- Carries a small camera housing above a robot car's deck and leans backward by hand.
- Datum: middle of the lower hinge axis, which lies along y; x forward, z up.
- Lower hinge: on each side the bracket is clamped between faces at y 18.8 and 23 by an M3 screw on the axis.
- Deck: 6.7 mm below the axis. Screw heads stand 0.7 mm above it at x 10.5, y ±20.5.
- Housing: 37 mm wide, turning about a y axis at x 8, z 37.8, with its corners sweeping a radius of 22.4 mm.
- Housing pegs: 6.2 mm across, pushed in from outside. Each carries an O-ring of 1.5 mm cord on a 4.1 mm seat, centred at y ±21.2. The ring must be squeezed by a fifth to hold the tilt.
- Knock: 3 N on the housing, 183 N mm at the lower hinge.
- 300 a year; storage up to 50 °C.

Two C-shaped arms, 4.2 mm thick and 11.6 mm wide, fill the clamps and reach up to the pegs. Their ends are rounded about the hinge and clear the deck by 0.9 mm. With the bracket upright, the arms clear the screw heads by 0.2 mm.

The knock puts 92 N mm on each arm. At a 3.6 mm hole the section modulus is 91 mm³, so the stress is 1 MPa.

Eyes of 6.5 mm leave 1.2 mm for the 1.5 mm cord, which is the fifth asked for. Their outer edges are chamfered to lead the rings in.

Two bars join the arms. The nearer one passes 26.8 mm from the housing's axis, outside its sweep.

The bracket is PETG, printed on its front face. The front corners therefore leave the bed at 45 degrees, and the row of 3.6 mm holes is pointed upward. Only the low bar needs support.

CAD program (CadQuery, mm):

```python
"""Camera bracket."""

import cadquery as cq
from math import cos, radians, sin, sqrt

M3_CLEAR = 3.4
ARM_Y, ARM_T, ARM_W, ARM_BEND = 18.8, 4.2, 11.6, 8
ARM_REACH, ARM_PITCH, ARM_HOLE, DROP_ANGLE = 21.4, 12.6, 3.6, 35
PIVOT = (8, 3 * ARM_PITCH)
FRONT_BAR_Z, FRONT_BAR_H, FRONT_BAR_T = 12.2, 7.6, 3.6
LOW_BAR_X, LOW_BAR_L, LOW_BAR_T = 13.5, 8, 2.4
PEG_D = 6.2
PEG_PLAY = 0.3


def polar(r, angle):
    return (r * cos(radians(angle)), r * sin(radians(angle)))


def teardrop(d):
    """A hole whose point toward -x lets it print lying."""
    low, high = polar(d / 2, 180 + DROP_ANGLE), polar(d / 2, 180 - DROP_ANGLE)
    return (
        cq.Workplane("XY")
        .moveTo(*low)
        .lineTo(-d / 2 / cos(radians(DROP_ANGLE)), 0)
        .lineTo(*high)
        .threePointArc((d / 2, 0), low)
        .close()
        .extrude(ARM_T)
        .val()
    )


half, top = ARM_W / 2, PIVOT[1]
front, corner = ARM_REACH + half, ARM_BEND * (2 - sqrt(2))
hole = teardrop(ARM_HOLE)

arm = (
    cq.Workplane("XZ")
    .workplane(offset=ARM_Y)
    .moveTo(0, -half)
    .lineTo(front - ARM_BEND, -half)
    # the bends leave the front face at 45 degrees
    .tangentArcPoint((front - corner / 2, corner / 2 - half), relative=False)
    .lineTo(front, corner - half)
    .lineTo(front, top + half - corner)
    .lineTo(front - corner / 2, top + half - corner / 2)
    .tangentArcPoint((front - ARM_BEND, top + half), relative=False)
    .lineTo(PIVOT[0], top + half)
    .threePointArc((PIVOT[0] - half, top), (PIVOT[0], top - half))
    .lineTo(ARM_REACH - half, top - half)
    .lineTo(ARM_REACH - half, half)
    .lineTo(0, half)
    .threePointArc((-half, 0), (0, -half))
    .close()
    .moveTo(0, 0)
    .circle(M3_CLEAR / 2)
    .moveTo(*PIVOT)
    .circle((PEG_D + PEG_PLAY) / 2)
    .extrude(ARM_T)
    .pushPoints([(ARM_REACH / 2, 0)] + [(ARM_REACH, k * ARM_PITCH) for k in range(4)])
    .eachpoint(lambda loc: hole.moved(loc), True, combine="cut")
    .faces("<Y")
    .edges()
    .chamfer(0.4)
)

front_bar = cq.Workplane(origin=(front - FRONT_BAR_T / 2, 0, FRONT_BAR_Z)).box(
    FRONT_BAR_T, 2 * ARM_Y, FRONT_BAR_H
)
low_bar = cq.Workplane(origin=(LOW_BAR_X, 0, -half)).box(
    LOW_BAR_L, 2 * ARM_Y, LOW_BAR_T, centered=(True, True, False)
)

result = arm.union(front_bar).union(low_bar).union(arm.mirror("XZ"))
```
